By hand and without tools, this ring draws a survey drone's tail onto its boom. The datum is the mouth of the boom's socket. The socket carries an M38 x 1.5 thread over the 8.5 mm behind its mouth. Behind that is an O-ring, 1.5 mm thick, in a groove with a 36 mm floor, 12.5 to 14.5 mm from the mouth. The tail's cone seats inside and has a flange 36 mm across, from 0.6 to 3.6 mm beyond the mouth. Further back follow a 32 mm neck, 14 mm long, and a 35 mm tube. The ring must slide back off the thread, so that both of the tail's cones seat first. The tail's air load tries to part the joint with about 330 N. It must not shake loose in rain and vibration. Two per aircraft, 240 a year.

A round part with a fine thread is turned from bar. I use 7075 aluminium, because only 2 mm of wall stands outside the thread. The ring is 42 mm across and 22.6 mm long, with a plain outside that can be knurled for grip.

About 7.5 mm of thread engages, five turns. Ahead of it a plain 38.4 mm bore squeezes the O-ring by a fifth, and that friction keeps the ring from turning loose. Slid back by 11.5 mm, the ring is clear of the thread.

At the rear a lip 2.5 mm thick pulls on the flange. Its bore is 32.3 mm, so that it runs on the neck but not over the tail tube. The price is that the ring must go on before the tube is bonded to the cone, and can't be changed afterwards. The seat is wide: 1.85 mm all round, 198 mm². A hand torque of 5 N m clamps with about 660 N, twice the parting load, at 3.3 MPa. That holds on paper, even with the edge lightly broken, but the joint needs a pull test.

CAD program (FreeCAD, mm):

```python
"""Coupling collar. z runs toward the tail, and the socket's mouth lies at z = 17."""

import FreeCAD as App
import Part
from FreeCAD import Vector

TAIL_TUBE = (35, 32)
COUPLING_THREAD = (38, 1.5)
CONE_FLANGE = (17.6, 20.6)
COLLAR_D = 42
COLLAR_LIP = 2.5
COLLAR_RING, RING_GROOVE, THREAD_RELIEF = (35, 1.5), (36, 2.5, 4.5), (35.6, 5.5, 8.5)  # the socket's two grooves: diameter and ends


def turned(profile):
    """Revolves corners (radius, z) about z."""
    points = [Vector(r, 0, z) for r, z in profile]
    face = Part.Face(Part.makePolygon(points + points[:1]))
    return face.revolve(Vector(0, 0, 0), Vector(0, 0, 1), 360)


def collar_profiles():
    """Its plain bore squeezes the socket's O-ring by a fifth, which keeps it from shaking loose."""
    r, thread, lip, end = COLLAR_D / 2, COUPLING_THREAD[0] / 2, CONE_FLANGE[1], CONE_FLANGE[1] + COLLAR_LIP
    seal, neck, start = RING_GROOVE[0] / 2 + 0.8 * COLLAR_RING[1], TAIL_TUBE[1] / 2 + 0.15, THREAD_RELIEF[1] + 1
    outside = [(r - 0.4, 0.5), (r, 0.9), (r, end - 1), (r - 1, end)]
    return outside, [(seal + 0.5, 0.5), (seal, 1.7), (seal, start), (thread, start), (thread, lip - 4), (thread + 0.2, lip - 4), (thread + 0.2, lip), (neck, lip), (neck, end)]


def bush(outside, inside):
    return turned([*outside, *inside[::-1]])


result = bush(*collar_profiles())
Part.show(result)
```
